Background: at the rear of an air cylinder, one piece holds the piston on its rod and also slows the last part of the stroke by entering a seal in the rear cap.

Requirements, measured back from the piston's rear face:
- The rod's M12×1.25 thread stands out 15 mm.
- The piston stops against the cap, so the cap's bores start at the same face. They are 24 mm wide at the mouth, then comes a lip seal for a 20 mm plunger at 2.5 to 9.5 mm, then a 21 mm throat to 12.5 mm. A 26 mm blind bore ends at 33 mm.
- The seal is entered at 140 mm/s on every stroke and must not be cut.
- Tightening torque is 25 N·m, applied from behind. Piston thrust is 1.9 kN at most.
- 2,000 are needed a year.

Outside, this is a plunger; inside, a nut. The plunger is 20 mm in diameter to suit the seal and 24 mm long, which leaves 9 mm to the end of the blind bore. Its last 5 mm taper to 17 mm, so the lip is spread gradually.

Spanner flats or pin holes would break that sealing surface. I put the drive inside: a hexagon socket for a 12 mm key, broached 7 mm deep in the nose. At its corners 1.5 mm of wall remains at the tip. The rod's thread ends 2 mm short of the socket, so the key seats fully.

At 25 N·m the thread clamps with roughly 10 kN (25 / (0.2 × 0.012)), well above the piston's 1.9 kN. Free-cutting steel is strong enough for that and turns to a smooth surface. Tumbling takes the burrs off before the nut meets the seal.

CAD program (FreeCAD, mm):

```python
"""Cushion nut."""

import math

import FreeCAD as App
import Part
from FreeCAD import Vector

EDGE = 0.5
CUSHION_D = 20
CUSHION_L = 24
CUSHION_NOSE_D, CUSHION_NOSE_L = 17, 5
NUT_KEY = 12
KEY_PLAY = 0.04
NUT_SOCKET = 7
ROD_THREAD = 12


def section(points):
    """The half section of a round piece through points (along the axis, diameter)."""
    corners = [Vector(along, d / 2, 0) for along, d in points]
    return Part.Face(Part.makePolygon(corners + corners[:1]))


def cushion_section():
    """From the face that bears on the piston to the tapered nose."""
    return section([(0, ROD_THREAD + 2 * EDGE), (0, CUSHION_D - 2 * EDGE), (EDGE, CUSHION_D), (CUSHION_L - CUSHION_NOSE_L, CUSHION_D),
                    (CUSHION_L, CUSHION_NOSE_D), (CUSHION_L, ROD_THREAD + 2 * EDGE), (CUSHION_L - EDGE, ROD_THREAD), (EDGE, ROD_THREAD)])


nut = cushion_section().revolve(Vector(0, 0, 0), Vector(1, 0, 0), 360)

# a key socket, which leaves the taper whole for the seal's lip
key_radius = (NUT_KEY / 2 + KEY_PLAY) / math.cos(math.pi / 6)
corners = [Vector(CUSHION_L, key_radius * math.cos(i * math.pi / 3), key_radius * math.sin(i * math.pi / 3))
           for i in range(6)]
socket = Part.Face(Part.makePolygon(corners + corners[:1])).extrude(Vector(-NUT_SOCKET, 0, 0))
nut = nut.cut(socket)

result = nut
Part.show(result)
```
